The patient's harness hangs from two arms above the backrest of a gait trainer; this is the left one. Datum is its pivot, with x rearward and y up when the arm is upright.

- Pivot: a 16 mm sleeve on the outboard face with a 10 mm long spigot. Its M6 screw goes on into a cross bar on the inboard face.
- A fixed 12 mm pin at x = -38.5, y = -25 must stop the arm upright and carry its load. The arm folds rearward by 195 degrees and must stop on the same pin.
- An M10 spring plunger locks it, 32 mm from the pivot at x = -31.5, y = -5.6.
- The harness hook needs three positions, 60 mm apart, the foremost at x = -234, y = 473. The hook's wire is 6 mm thick.

Load: 500 N straight down at the foremost position, with the arm leaning 8 degrees forward. Indoors, beside the patient's head. 200 a year.

Leaning forward, the front hook is 298 mm ahead of the pivot, so 500 N gives 149 N m. The fixed pin, 46 mm from the pivot, takes that as 3.2 kN. The arm therefore has a lug with a rounded seat that rests on the pin, and the plunger has only to lock.

It is milled from 12 mm 6061-T6 plate: at 200 a year an outline with a lug and windows needs no tool. The upright part is about 38 mm wide. At the lowest of three 13 mm windows, the bending stress is about 50 MPa against a yield of 240.

A gentle swell on the back meets the same pin after 195 degrees, so no second stop is needed.

At the pivot a 16 mm seat, 10 mm deep, takes the sleeve's spigot, and a 6.6 mm hole lets the screw through to the cross bar. The three hook holes are 20 mm, chamfered on both faces so that the wire doesn't ride on a sharp edge. Outer edges are rounded by 2 mm.

The model, in CadQuery:

```python
"""Overhead arm left."""

from math import atan2, cos, degrees, dist, radians, sin, tan
import cadquery as cq

CLEAR = {3: 3.4, 4: 4.5, 5: 5.5, 6: 6.6, 8: 9}  # ISO 273 clearance holes
LEAD_IN = 0.4


def polar(radius, angle, centre=(0, 0)):
    return centre[0] + radius * cos(radians(angle)), centre[1] + radius * sin(radians(angle))


def heading(a, b):
    return degrees(atan2(b[1] - a[1], b[0] - a[0]))


FOLD_D = 16
FOLD_SPIGOT = 10
PLATE_R = 2
ARM_T, ARM_FOLD, ARM_HALF, ARM_TAPER, ARM_LOCK = 12, 195, 19, 0.5, polar(32, 190)
ARM_STOP_D = 12
ARM_STOP = (-38.5, -ARM_HALF - ARM_STOP_D / 2)
HOOK_HOLE_D, HOOK_HOLE, HOOK_PITCH = 20, (-234, 473), 60


def rounded(plane, *corners):
    """A polygon of corners (x, y, radius)."""
    runs = []
    for before, corner, after in zip(corners[-1:] + corners[:-1], corners, corners[1:] + corners[:1]):
        here, radius = corner[:2], corner[2]
        back, on = heading(here, before), heading(here, after)
        half = ((on - back + 180) % 360 - 180) / 2
        reach, inset = radius / tan(radians(abs(half))), radius / sin(radians(abs(half))) - radius
        runs.append((polar(reach, back, here), polar(inset, back + half, here), polar(reach, on, here)))
    start, middle, end = runs[0]
    outline = plane.moveTo(*start).threePointArc(middle, end)
    for start, middle, end in runs[1:]:
        outline = outline.lineTo(*start).threePointArc(middle, end)
    return outline.close()


def overhead_arm_outline(plane):
    (x, y), heel, seat = HOOK_HOLE, (ARM_HALF, -ARM_HALF), 70
    throat = polar(ARM_STOP_D / 2 / cos(radians(seat / 2)), 90 + seat / 2, ARM_STOP)
    pin_x, pin_y = polar(dist((0, 0), ARM_STOP), heading((0, 0), ARM_STOP) + ARM_FOLD)
    swell = pin_x - ARM_STOP_D / 2
    outline = rounded(
        plane,
        (*heel, 17), (swell, pin_y - 8, 60), (swell, pin_y + 8, 60),
        (*polar(110, 90 - ARM_TAPER, heel), 100), (*polar(219, 90 - ARM_TAPER, heel), 800),
        (-36, 458, 52), (-150, y + 17, 500),
        (x - 20, y + 20, 19), (x - 20, y - 20, 19), (-150, y - 24, 400), (-69, 432, 22), (-18, 205, 800),
        (-ARM_HALF, 9, 10), (-48, -1, 13), (-59, -24, 6),
        (*polar(12, 180 + seat, throat), 4), (*throat, ARM_STOP_D / 2),
    )
    for a, b in (((2, 62), (1, 140)), ((-1, 192), (-8, 248)), ((-16, 302), (-32, 376))):
        outline = (
            outline.moveTo((a[0] + b[0]) / 2, (a[1] + b[1]) / 2)
            .slot2D(dist(a, b) + 13, 13, heading(a, b))
        )
    return outline


def make_overhead_arm_left():
    x, y = HOOK_HOLE
    arm = (
        overhead_arm_outline(cq.Workplane("XY", origin=(0, 0, -ARM_T / 2)))
        .extrude(ARM_T)
        .faces("|Z").edges().fillet(PLATE_R)
    )
    # hook holes, chamfered on both faces
    arm = (
        arm.faces(">Z").workplane(origin=(0, 0, 0))
        .pushPoints([(x + HOOK_PITCH * k, y - 3 * k * k) for k in range(3)])
        .hole(HOOK_HOLE_D)
        .edges("%CIRCLE").filter(lambda e: e.IsClosed())
        .chamfer(1)
    )
    # fold spigot with its screw, and the lock hole
    return (
        arm.faces(">Z").workplane(origin=(0, 0, 0))
        .pushPoints([(0, 0)]).cskHole(FOLD_D, FOLD_D + 2 * LEAD_IN, 90, depth=FOLD_SPIGOT)
        .pushPoints([(0, 0)]).hole(CLEAR[6])
        .pushPoints([ARM_LOCK]).hole(10)
    )


result = make_overhead_arm_left()
```
